This part is the foot and column of a six-axis desktop robot arm, and houses its controller. Heights count from the mounting face, x forward from the vertical first axis.

- Mounting: four M5 screws with lock washers, from above, on a 114 mm square centred at x = −3.
- First drive: a 64 mm body hanging down to height 76, with a 77 mm flange resting at height 147.3. Six M3 on a 71 mm circle, first at 30° from x; one 2.5 mm dowel at the rear.
- Electronics: a tray fitted from below, 80 mm wide, from x = −75.5 to 38, up to height 59. Its 3 mm cover, 115.4 mm wide, closes the underside, with four M3 screws at x = 38.2, y = ±38.2 and x = −36, y = ±54.
- Rear: a removable socket panel, 97.4 mm wide and up to height 68, with M3 screws at ±45 mm, heights 16 and 56.
- The next link is 80 mm across.
- Band: a 0.5 mm aluminium strip, taped round the drive's seat from height 137.3 to 172.8, covers the joint's screws and lies flush with column and link. A slot at its front shows a zero dot in the seat, at height 144.8.
- Peak load: 45 N m, tilting or twisting.
- Footprint: 160 × 150 mm at most.
- 1,500 a year, for classrooms.

A box for the boards and a column for the drive make one casting. It is A356, gravity die cast, milled at the seats and painted. The room inside is 116 mm wide but the hatch only 100, so a sand core forms it. Box and column have 0.6° of draft.

The column is 80 mm outside and 73 inside near its top. There 45 N m gives 45,000 × 40 / 617,000 = 3 MPa, so casting sets the walls of 3 to 4 mm. A 10 mm fillet joins column and box.

The drive's seat is a thicker ring, 78.8 mm outside and bored to 64 over 10 mm. That leaves at least 2 mm of metal on both sides of the M3 threads.

The foot is 130 mm square and 5 thick. The box narrows from 124 to 104 mm at the rear, as it would otherwise cover the two rear screws. Posts beside the rear opening take the panel's screws.

The part in CadQuery (millimetres):

```python
"""Base."""

import math
import cadquery as cq

SHOULDER_Z = 243.3
LIMB_D = 80
J1_SEAM = 70
BAND_WIDTHS = (36, 37, 50)
BAND_SEAT_D = 78.8
MARK_L = 6
DOT_D, DOT_DEPTH = 1.2, 0.6  # zero dots under the bands' slots
BASE_H, BASE_R, BASE_REAR, REAR_W, NOTCH_X, BASE_WALL, ROOT_R, EDGE_R = 75, 62, -78, 104, -50, 3.5, 10, 1
BASE_DRAFT = 0.6  # on the box and the column
FOOT_SIDE, FOOT_T, FOOT_R, FOOT_PITCH = 130, 5, 8, 114  # four M5 on a square of 114
FOOT_X = BASE_R - FOOT_SIDE / 2
RIM_H = 11
HATCH_R = 50
COVER_R = 58
COVER_DEPTH = 3.1
COVER_SCREW_R = 54
DOOR_W, DOOR_H, PANEL_W, PANEL_H, PANEL_T, POST_L = 82, 62, 98, 68, 1.5, 12
BODY_D, SEAT_PCD = 64, 71
SEAT_L = 10
DOWEL_D = 2.5
COLUMN_H = SHOULDER_Z - J1_SEAM - BAND_WIDTHS[0]
M3_LEAD = 0.5
M5_CLEAR = 5.5
POINT = 140


def circle(pcd, count, start=0.0):
    return [(pcd / 2 * math.cos(a), pcd / 2 * math.sin(a)) for a in (math.radians(start + 360 * k / count) for k in range(count))]


def turned(points):
    """A solid of revolution about Z from an outline of (r, z)."""
    return cq.Workplane("XZ").polyline(points).close().revolve(360, (0, 0, 0), (0, 1, 0))


def holes(face, spots, d, depth, kind="drill"):
    """Like holes that enter a face along its -z. kind: drill, tap (M3) or ream."""
    drill_d = {"drill": d, "tap": d - M3_LEAD, "ream": round(d - 0.2, 1)}[kind]
    drill_depth = depth + {"drill": 0, "tap": 1.5 * M3_LEAD + 0.1, "ream": 0.6}[kind]
    pilot = [(drill_d / 2, -depth), (drill_d / 2, -drill_depth)] if kind != "drill" else []
    tip = -drill_depth - drill_d / 2 / math.tan(math.radians(POINT / 2))
    tool = turned([(0, 0.5), (d / 2, 0.5), (d / 2, -depth), *pilot, (0, tip)]).val()
    return cq.Workplane(face).pushPoints(spots).eachpoint(lambda loc: tool.moved(loc), True)


def base_outline(inward=0.0):
    r, half, rear = BASE_R - inward, REAR_W / 2 - inward, BASE_REAR + inward
    side = [(0, r), (NOTCH_X + inward * 0.6, r), (NOTCH_X - 4 + inward * 0.7, half + 2), (NOTCH_X - 10 + inward * 0.2, half), (rear, half)]
    return (
        cq.Workplane("XY")
        .polyline([*side, *[(x, -y) for x, y in side[::-1]]])
        .threePointArc((r, 0), (0, r))
        .close()
    )


def hatch_outline(r, tail_w, tail_x):
    """The opening in the foot and its cover: round in front, with a tail to the rear."""
    x, corner = NOTCH_X + 8 - (r - HATCH_R), 4.5
    return (
        cq.Workplane("XY")
        .moveTo(0, -r)
        .threePointArc((r, 0), (0, r))
        .lineTo(x + corner, r)
        .tangentArcPoint((x, r - corner), relative=False)
        .lineTo(x, tail_w / 2)
        .lineTo(tail_x, tail_w / 2)
        .lineTo(tail_x, -tail_w / 2)
        .lineTo(x, -tail_w / 2)
        .lineTo(x, -r + corner)
        .tangentArcPoint((x + corner, -r), relative=False)
        .close()
    )


FOOT_SPOTS = [(FOOT_X + x * FOOT_PITCH / 2, y * FOOT_PITCH / 2) for x in (-1, 1) for y in (-1, 1)]
COVER_SPOTS = [*circle(2 * COVER_SCREW_R, 4, 45)[::3], (-36, -COVER_SCREW_R), (-36, COVER_SCREW_R)]
PANEL_SPOTS = [(y * (DOOR_W + PANEL_W) / 4, z) for y in (-1, 1) for z in (16, 56)]
PANEL_FACE = cq.Plane(origin=(BASE_REAR + PANEL_T, 0, 0), xDir=(0, -1, 0), normal=(-1, 0, 0))  # x across, y up
COVER_SEAT = (COVER_R, PANEL_W - 6, BASE_REAR - 1)
SEAT_FACE = cq.Plane(origin=(0, 0, COLUMN_H + SEAT_L), xDir=(1, 0, 0), normal=(0, 0, 1))
COVER_FACE = cq.Plane(origin=(0, 0, COVER_DEPTH), xDir=(1, 0, 0), normal=(0, 0, -1))
DOT_FACE = cq.Plane(origin=(BAND_SEAT_D / 2, 0, COLUMN_H + BAND_WIDTHS[0] / 4 - MARK_L / 4), xDir=(0, 1, 0), normal=(1, 0, 0))


def base_skin():
    lean = math.tan(math.radians(BASE_DRAFT))
    column = turned([(0, BASE_H), (LIMB_D / 2 + lean * (COLUMN_H - BASE_H), BASE_H), (LIMB_D / 2, COLUMN_H), (0, COLUMN_H)])
    foot = (
        cq.Workplane("XY")
        .center(FOOT_X, 0)
        .rect(FOOT_SIDE, FOOT_SIDE)
        .extrude(FOOT_T)
        .edges("|Z")
        .fillet(FOOT_R)
    )
    return (
        base_outline()
        .extrude(BASE_H, taper=BASE_DRAFT)
        .faces(">Z")
        .edges()
        .fillet(EDGE_R)
        .union(column)
        .edges(cq.selectors.NearestToPointSelector((0, 0, BASE_H)))
        .fillet(ROOT_R)
        .union(foot)
    )


def base_room():
    roof, bore = BASE_H - BASE_WALL, LIMB_D / 2 - BASE_WALL
    posts = cq.Workplane("XY").box(2 * POST_L, 2 * BASE_R, 2 * DOOR_H + 8).translate((BASE_REAR, 0, 0))
    column = turned([(0, roof), (bore + 8, roof), (bore + 2, roof + 5), (bore, roof + 12), (bore, COLUMN_H - 5), (BODY_D / 2 + 1, COLUMN_H), (0, COLUMN_H)])
    door = cq.Workplane("XY").box(POST_L + 4, DOOR_W, DOOR_H).translate((BASE_REAR + POST_L / 2 - 2, 0, DOOR_H / 2))
    return (
        base_outline(BASE_WALL + 0.4)
        .extrude(roof - RIM_H)
        .translate((0, 0, RIM_H))
        .cut(posts)
        .union(column)
        .union(hatch_outline(HATCH_R, DOOR_W, BASE_REAR - 4).extrude(RIM_H))
        .union(door)
    )


# The ring that takes a cartridge
seat = (
    cq.Workplane("XY", origin=(0, 0, COLUMN_H))
    .circle(BAND_SEAT_D / 2)
    .circle(BODY_D / 2)
    .extrude(SEAT_L)
    .faces(">Z")
    .edges(cq.selectors.RadiusNthSelector(0))
    .chamfer(0.5)
)
panel = (
    cq.Workplane(PANEL_FACE)
    .center(0, PANEL_H / 2 - 5)
    .rect(PANEL_W, PANEL_H + 10)
    .extrude(PANEL_T + 1)
    .edges("|X")
    .fillet(4)
)

base = (
    base_skin()
    .cut(base_room())
    .union(seat)
    .cut(hatch_outline(*COVER_SEAT).extrude(COVER_DEPTH))
    .cut(panel)
    .cut(holes(SEAT_FACE, circle(SEAT_PCD, 6, 30), 3, 7, "tap"))
    .cut(holes(SEAT_FACE, circle(SEAT_PCD, 1, 180), DOWEL_D + 0.03, 4, "ream"))
    .cut(cq.Workplane("XY").pushPoints(FOOT_SPOTS).circle(M5_CLEAR / 2).extrude(FOOT_T + 0.1))
    .cut(holes(COVER_FACE, COVER_SPOTS, 3, 6, "tap"))
    .cut(holes(PANEL_FACE, PANEL_SPOTS, 3, 6, "tap"))
    .cut(holes(DOT_FACE, [(0, 0)], DOT_D, DOT_DEPTH))
)

result = base
```
